A tote of up to 100 kg rides on a robot's flat aluminium deck and must not slide in a 2 m/s² stop. This part covers the main deck plate. Datum: x forward from the wheel axle, y from the middle plane.

- Deck plate: from x = -368 to 179.5, 458 mm wide, rear corners R60. A tongue 53 mm wide runs on to x = 251.5.
- A second plate with its own covering follows after a 1 mm gap. The two coverings share a joint line at x = 180, and 27 mm to each side of the middle round the tongue, which ends at x = 252.
- Eight flush screw heads, 11.2 mm across, at x = -335, -210, -65 and 80, y = 116 to each side. They must come out with the covering in place.
- Dry indoor use, with totes dragged on and off.
- 150 a year.

Holding a tote at 2 m/s² takes a friction of 0.2, which rubber gives easily. I use 1 mm NBR sheet, glued down; it adds little height and leaves no thick edge for a tote to catch.

At 150 a year a cutting die isn't worth its cost, so the mat is laser cut. Its outline follows the deck plate at the sides and rear. At the front it stops 0.1 mm short of the shared joint line, so two such edges meet with 0.2 mm between them. That takes it 0.4 mm past the plate's own edge and nearly closes the 1 mm gap below, where dirt would collect.

The eight holes are 12 mm, 0.4 mm larger than the screw heads all round. The deck can therefore be unscrewed and lifted with its mat on.

CAD program (FreeCAD, mm):

```python
"""Deck mat."""

import FreeCAD as App
import Part
from FreeCAD import Vector

SEAM_FRONT = 180
DECK_Z, DECK_T, MAT_T, DECK_HALF, DECK_R = 304, 5, 1, 229, 60
DECK_REAR = -368
DECK_TOP = DECK_Z + DECK_T + MAT_T
DECK_SCREWS_X, MAT_JOINT, MAT_HOLES = (-335, -210, -65, 80), 0.2, (12, 9)  # where the two mats butt; round the deck's and the nose's screws
DECK_TONGUE = (252, 54)  # the tongue's end and width, along the joint line
LIP_Y = 116
SIDES = (1, -1)  # left, right


def left_and_right(xs, y):
    return [(x, s * y) for s in SIDES for x in xs]


def upright_edges(shape, x, y):
    """The upright edges at x, on both sides at y."""
    return [e for e in shape.Edges
            if abs(e.CenterOfMass.x - x) < 1e-4 and abs(abs(e.CenterOfMass.y) - y) < 1e-4]


def deck_layer(z, t, gap):
    """What lies behind the joint at the nose."""
    (end, width), grow = DECK_TONGUE, -gap / 2
    seam, tongue_end, tongue_half = SEAM_FRONT + grow, end + grow, width / 2 + grow
    deck = Part.makeBox(seam - DECK_REAR, 2 * DECK_HALF, t, Vector(DECK_REAR, -DECK_HALF, z))
    tongue = Part.makeBox(tongue_end - seam, 2 * tongue_half, t, Vector(seam, -tongue_half, z))
    layer = deck.fuse(tongue).removeSplitter()
    layer = layer.makeFillet(DECK_R, upright_edges(layer, DECK_REAR, DECK_HALF))
    return layer.makeFillet(4 - grow, upright_edges(layer, seam, tongue_half))


mat = deck_layer(DECK_TOP - MAT_T, MAT_T, MAT_JOINT)
mat = mat.cut([Part.makeCylinder(MAT_HOLES[0] / 2, MAT_T + 2, Vector(x, y, DECK_TOP - MAT_T - 1))
               for x, y in left_and_right(DECK_SCREWS_X, LIP_Y)])

result = mat
Part.show(result)
```
